A bracket at the front of a delivery robot carries the lid's hinge, its gear motor and the lidar's bracket. Datum: x = 0 on the middle line, y negative forward, z from the ground. The hinge axis runs along x at y -214, z 618.

- It bolts to the front of a wall at y -124: four M6 at x ±110, z 415 and 480.
- The motor lies on the hinge axis, 56 mm across and 163.5 mm long behind its face. The face has a 32 mm boss, four M5 on a 44 mm circle and a 12 mm shaft toward -x, with its retaining ring already fitted.
- At the +x end a bush of 14 mm outside diameter carries the lid's pin.
- The hinge hubs begin at x ±91. A round cover of 32.5 mm inside radius surrounds the axis, and screws on with an M4 each side at y -188.5, z 595.
- The lidar's bracket: four M5 at x ±25, z 468 and 535, on a face at y -255.

Motor torque peaks at 37 N m. Quantity: 100 a year.

Two bearings in line, a motor between them and a face for the lidar suggest a U. I cut one blank from 4 mm 5052-H32 and bend it four times: two feet, two cheeks and a front web. There is no weld to pull the hinge out of line.

The cheeks stand 180 mm apart outside and 172 inside, which takes the 163.5 mm motor and stays clear of the hubs. Their tops are rounded to 31 mm, so the cover passes with 1.5 mm to spare.

The motor cannot enter endways with its shaft fitted. A 13 mm slot, open at the top of the -x cheek, lets the shaft drop in; the motor then slides along until its boss fills the 32.2 mm hole. The other cheek has a plain 14 mm bush hole.

Where a cheek is 62 mm wide, 37 N m in its plane gives 37,000 / (4 x 62² / 6), about 14 MPa. The web has holes for pressed nuts, so the lidar's bracket bolts on from the front.

CAD program (FreeCAD, mm):

```python
"""Mast. Carries the lid's hinge and the lidar."""

import math

import FreeCAD as App
import Part
from FreeCAD import Vector

HINGE_Y = -214
HINGE_Z = 618
CHEEK_X, CHEEK_R, MAST_T, MAST_Y, MAST_Z, MAST_FOOT = 90, 31, 4, -255, (400, 495), 122
MAST_BOLTS = [(s * 110, z) for s in (-1, 1) for z in (415, 480)]
BRACKET_BOLTS = [(s * 25, z) for s in (-1, 1) for z in (468, 535)]
COWL_LUG = (-188.5, 595)
GEAR_BOSS = 32
GEAR_PCD = 44
SHEET = 3
FRONT_WALL_Y = -121


def span(x, y, z):
    """A block between limits."""
    return Part.makeBox(abs(x[1] - x[0]), abs(y[1] - y[0]), abs(z[1] - z[0]), Vector(min(x), min(y), min(z)))


def fillet_uprights(shape, places, radius):
    """Round the vertical edges that stand at places (x, y)."""
    middle = shape.BoundBox.Center.z
    corners = [Vector(x, y, middle) for x, y in places]
    edges = [e for e in shape.Edges if any(e.CenterOfMass.distanceToPoint(c) < 0.01 for c in corners)]
    return shape.makeFillet(radius, edges)


def holes_x(x, diameter, places):
    """Cutters for holes at (y, z) through a sheet that starts at x."""
    return [Part.makeCylinder(diameter / 2, MAST_T, Vector(x, y, z), Vector(1, 0, 0)) for y, z in places]


def holes_y(y, diameter, places):
    """Cutters for holes at (x, z) through a sheet that starts at y."""
    return [Part.makeCylinder(diameter / 2, MAST_T, Vector(x, y, z), Vector(0, 1, 0)) for x, z in places]


def circle_of(centre, diameter, count, start):
    angles = [math.radians(start + 360 * k / count) for k in range(count)]
    return [(centre[0] + diameter / 2 * math.cos(a), centre[1] + diameter / 2 * math.sin(a)) for a in angles]


(low, high), foot = MAST_Z, FRONT_WALL_Y - SHEET
cheek_in = CHEEK_X - MAST_T

# bent sheet
plan = [
    (-MAST_FOOT, foot - MAST_T), (-CHEEK_X, foot - MAST_T), (-CHEEK_X, MAST_Y),
    (CHEEK_X, MAST_Y), (CHEEK_X, foot - MAST_T), (MAST_FOOT, foot - MAST_T),
    (MAST_FOOT, foot), (cheek_in, foot), (cheek_in, MAST_Y + MAST_T),
    (-cheek_in, MAST_Y + MAST_T), (-cheek_in, foot), (-MAST_FOOT, foot),
]
section = Part.Face(Part.makePolygon([Vector(x, y, low) for x, y in plan + plan[:1]]))
mast = section.extrude(Vector(0, 0, 300))
inside = [(s * x, y) for s in (-1, 1) for x, y in ((CHEEK_X, foot - MAST_T), (cheek_in, MAST_Y + MAST_T))]
outside = [(s * x, y) for s in (-1, 1) for x, y in ((cheek_in, foot), (CHEEK_X, MAST_Y))]
mast = fillet_uprights(mast, inside, MAST_T)
mast = fillet_uprights(mast, outside, 2 * MAST_T)

# side profile, round about the hinge
side = [
    (HINGE_Y + CHEEK_R, HINGE_Z), (HINGE_Y + CHEEK_R, 535), (-158, high), (-100, high),
    (-100, low), (-195, low), (-235, 455), (-270, 455), (-270, 548),
    (HINGE_Y - CHEEK_R, 548), (HINGE_Y - CHEEK_R, HINGE_Z),
]
points = [Vector(-200, y, z) for y, z in side]
top = Part.Arc(points[-1], Vector(-200, HINGE_Y, HINGE_Z + CHEEK_R), points[0]).toShape()
profile = Part.Face(Part.Wire(Part.makePolygon(points).Edges + [top]))
mast = mast.common(profile.extrude(Vector(400, 0, 0)))

hinge = (HINGE_Y, HINGE_Z)
cutters = holes_x(-CHEEK_X, GEAR_BOSS + 0.2, [hinge])
cutters += holes_x(-CHEEK_X, 5.5, circle_of(hinge, GEAR_PCD, 4, 45))
cutters += holes_x(-CHEEK_X, 4, [COWL_LUG])
cutters.append(span((-CHEEK_X, MAST_T - CHEEK_X), (HINGE_Y - 6.5, HINGE_Y + 6.5), (HINGE_Z, 700)))  # the motor's shaft drops in here
cutters += holes_x(cheek_in, 14, [hinge])
cutters += holes_x(cheek_in, 4, [COWL_LUG])
cutters += holes_y(foot - MAST_T, 6.6, MAST_BOLTS)
cutters += holes_y(MAST_Y, 6.4, BRACKET_BOLTS)

result = mast.cut(cutters).removeSplitter()
Part.show(result)
```
